A drone's clear polycarbonate canopy has latches only at its rear, and air at 40 m/s lifts its front with about 70 N. We need 60 catches a year to hold that front edge to a fixed bar in the nose, with no part to operate. The bar's lower face is the datum for height. The bar is 8 mm thick, and a notch in its front edge, 8.8 mm wide at the bottom, ends 87 mm behind the nose tip. The canopy's inside stands 74 mm above the datum at 50 mm behind the tip, and 108 mm at 100 mm. The canopy goes on by sliding aft and down at 35°. A satellite dish looks through this place.

The catch has to engage by the canopy's own movement, so it is a plain hook. A toe points aft, and its upper edge slopes down at 35°, the same as the slide. It passes under the bar without rubbing and closes to a gap of 0.4 mm at the notch. Its rounded tip reaches 6.5 mm past the bottom of the notch.

I rout it from 8 mm clear polycarbonate sheet with a 3 mm cutter, which fits the inner corners, and scrape off the burrs. A laser would char plastic this thick. The plastic lets the radio beam through and bonds to the canopy. The top edge follows the canopy's inside for 50 mm, giving over 400 mm² of bond, so 70 N is less than 0.2 MPa on average.

The stem is 16 mm wide and stands 1.5 mm clear of the notch's bottom. The bar bears on the toe's slope, so 70 N of lift also pushes the hook forward with 70 × tan 35° = 49 N, which the canopy's rear latches must hold. The lift acts about 10 mm off the stem's middle and the push 56 mm below its top, so bending is (700 + 49 × 56) / 341 = 10 MPa, and polycarbonate bears about 60. At the bond's rear end the two pull with (70 × 12 + 49 × 91) / 4960 = 1.1 MPa, so the glue must be a structural one, which bears several times that. Corners are rounded to 2 mm so that cracks don't start there.

The part in build123d (millimetres):

```python
"""Canopy hook. Slides down and aft under the nose bar, so that the air can't lift the canopy's front.
X runs aft from the nose tip, and Z up; the bar's lower face lies at z = 522."""

import math
from bisect import bisect
from build123d import *

SHELL = 1.45
GLUE = 0.15
NOSE_ROWS = [(0, 523, 9, 6, 532, 11, 8, 6, 546, 7), (6, 503, 22, 16, 527, 28, 25, 6, 559, 19), (20, 478, 38, 28, 523, 49, 45, 6, 574, 35), (60, 434, 66, 48, 519, 88, 80, 6, 605, 62),
             (130, 386, 100, 64, 519, 132, 120, 5, 652, 98), (220, 355, 134, 68, 522, 173, 150, 4, 711, 140), (320, 344, 156, 62, 524, 199, 170, 3, 759, 173), (425, 343, 166, 52, 524, 206, 170, 3, 786, 182),
             (540, 343, 171, 42, 518, 207, 150, 4, 796, 170), (700, 343, 173, 32, 503, 204, 100, 8, 778, 130), (860, 343, 173, 26, 492, 200, 40, 13, 740, 84), (1040, 343, 166, 26, 492, 198, 30, 14, 703, 52),
             (1150, 343, 157, 26, 492, 193, 30, 14, 701, 46)]
CROWN = 2
HOOK_XS, HOOK_T, HOOK_SLOPE, NOSE_BAR_XS, NOSE_BAR_Z = (50, 100), 8, 35, (84, 92, 100), 522  # the canopy's catch in the nose
PITCH = {2.5: 0.45, 3: 0.5, 4: 0.7, 5: 0.8, 6: 1, 8: 1.25, 12: 1, 16: 1, 19: 1, 56: 2}
CUT = Mode.SUBTRACT


def sin(a):
    return math.sin(math.radians(a))


def cos(a):
    return math.cos(math.radians(a))


def tan(a):
    return math.tan(math.radians(a))


def drill(bores):
    holes = []
    for at, way, d, depth, thread in bores:
        steps = [(d, thread), (d - PITCH[d], depth)][:1 + (depth > thread)] if thread else [(d, depth)]
        holes += [Solid.make_cylinder(size / 2, length, Plane(at, z_dir=way)) for size, length in steps]
    if holes:
        add(holes, mode=CUT)


def rib(sketch, thickness, bores=()):
    with BuildPart() as part:
        extrude(Plane.XZ * sketch, thickness / 2, both=True)
        drill(bores)
    return part.part


def blend(rows, x):
    """The row at x, on curves that pass through the given rows and never overshoot them."""
    rates = [[(v - u) / (b[0] - a[0]) for u, v in zip(a, b)] for a, b in zip(rows, rows[1:])]
    slopes = [rates[0], *([2 * p * q / (p + q) if p * q > 0 else 0 for p, q in zip(a, b)] for a, b in zip(rates, rates[1:])), rates[-1]]
    k = min(max(bisect([r[0] for r in rows], x) - 1, 0), len(rows) - 2)
    h = rows[k + 1][0] - rows[k][0]
    t = (x - rows[k][0]) / h
    return [(1 + 2 * t) * (1 - t) ** 2 * a + t * (1 - t) ** 2 * h * p + t * t * (3 - 2 * t) * b + t * t * (t - 1) * h * q for a, b, p, q in zip(rows[k], rows[k + 1], slopes[k], slopes[k + 1])]


def pod_corners(rows, x, inset=0, past=0):
    """The right half of the section at x as (y, z, corner radius), from the keel to the top; it reaches past the middle by past."""
    def lines(x):
        _, belly, belly_w, _, crease, w, _, lean, top, _ = blend(rows, x)
        lower = math.degrees(math.atan2(w - belly_w, crease - belly - belly_w * tan(CROWN)))
        normals = [(sin(CROWN), -cos(CROWN)), (cos(lower), -sin(lower)), (cos(lean), sin(lean)), (sin(CROWN), cos(CROWN))]
        return list(zip(normals, [(0, belly), (w, crease), (w, crease), (0, top)]))

    sides, grown = [], []
    for ((a, b), (y, z)), (_, (y1, z1)) in zip(lines(x), lines(x + 0.01)):
        grown.append(inset * math.hypot(1, (a * (y1 - y) + b * (z1 - z)) / 0.01))
        sides.append((a, b, a * y + b * z - grown[-1]))
    row = blend(rows, x)
    meet = [((c * e - b * f) / (a * e - b * d), (a * f - c * d) / (a * e - b * d), max(row[k] - g, 1)) for (a, b, c), (d, e, f), k, g in zip(sides, sides[1:], (3, 6, 9), map(min, grown, grown[1:]))]
    keel, top = ((-past, (c + a * past) / b) for a, b, c in (sides[0], sides[3]))
    return [keel, *meet, top]


NOSE_BAR_NOTCH = NOSE_BAR_XS[0] + 3

def crown(x):
    return x, pod_corners(NOSE_ROWS, x, SHELL + GLUE)[-1][1] - HOOK_T / 2 * tan(CROWN)

def lip(x):
    return x, NOSE_BAR_Z - 0.4 - (x - NOSE_BAR_NOTCH) * tan(HOOK_SLOPE)

(front, rear), back, tip = HOOK_XS, NOSE_BAR_NOTCH - 1.5, lip(NOSE_BAR_NOTCH + 7)
with BuildSketch() as outline:
    with BuildLine():
        Spline(*[crown(front + (rear - front) * k / 5) for k in range(6)])
        FilletPolyline(crown(rear), (back, crown(front)[1] - 8), lip(back), tip, (tip[0] - 4, tip[1] - 9), (back - 16, tip[1] - 9), (back - 16, crown(front)[1] - 18), crown(front), radius=2)
    make_face()

result = rib(outline.sketch, HOOK_T)
```
